Please close the bottom of the tower's front cover on our measuring machine. The cover is folded from 1.52 mm aluminium sheet, 5052-H32, open at the back, and your piece is welded to its lower edge.

From the ram's axis, with y to the rear, the cover's outside runs from (-124, 77) forward to (-124, -85), across a bevel to (-84, -123), and the same mirrored on the right. The beam's front face is at y = 80.

The ram is 63 mm square, centred on the axis, and slides up and down through this floor by 600 mm. It must never touch. For service the whole cover is pulled off forwards while the ram stays where it is, and then it is stood on a bench on this piece; that's about 3.5 kg. Visible from below, painted with the cover. 200 a year.

The cover has to leave forwards past a ram that stays in place, so a closed hole is impossible. The floor is a flat plate with a slot that is open to the rear.

The slot is 73 mm wide, which leaves 5 mm on each side of the ram, and its closed end is at y = -46.5, 15 mm ahead of the ram's face. The rear edge stops at y = 77, level with the cover's own edges and 3 mm short of the beam.

Outside, the plate follows the cover's outer faces, so the sheet's edge stands on it and the TIG weld runs along an outside corner. Every corner is rounded to 3 mm to suit the cover's folds and to spare hands.

It is cut by laser from 1.52 mm 5052, the same sheet as the cover, so both weld and paint alike. The 3.5 kg on the bench goes straight into the plate under the cover's walls.

The model, in FreeCAD:

```python
"""Tower floor. Open to the rear, so that the cover slides on past the ram."""

import FreeCAD as App
import Part
from FreeCAD import Vector

SHEET = 1.52  # all covers; most bends have an inner radius of one thickness
TOWER_X = 124
TOWER_Y = (-123, 308)
TOWER_CHAMFER = (40, 38)
TOWER_SEAM = 77
RAM = 63


def lid(outline):
    points = [Vector(x, y, 0) for x, y in outline]
    plate = Part.Face(Part.makePolygon(points + points[:1])).extrude(Vector(0, 0, SHEET))
    corners = [e for e in plate.Edges if e.BoundBox.ZLength > SHEET / 2]
    return plate.makeFillet(2 * SHEET, corners)


def tower_plan(rear):
    x, front, (dx, dy) = TOWER_X, TOWER_Y[0], TOWER_CHAMFER
    return [(-x, rear), (-x, front + dy), (dx - x, front), (x - dx, front), (x, front + dy), (x, rear)]


half = RAM / 2 + 5

result = lid(tower_plan(TOWER_SEAM) + [(half, TOWER_SEAM), (half, -half - 10), (-half, -half - 10), (-half, TOWER_SEAM)])
Part.show(result)
```
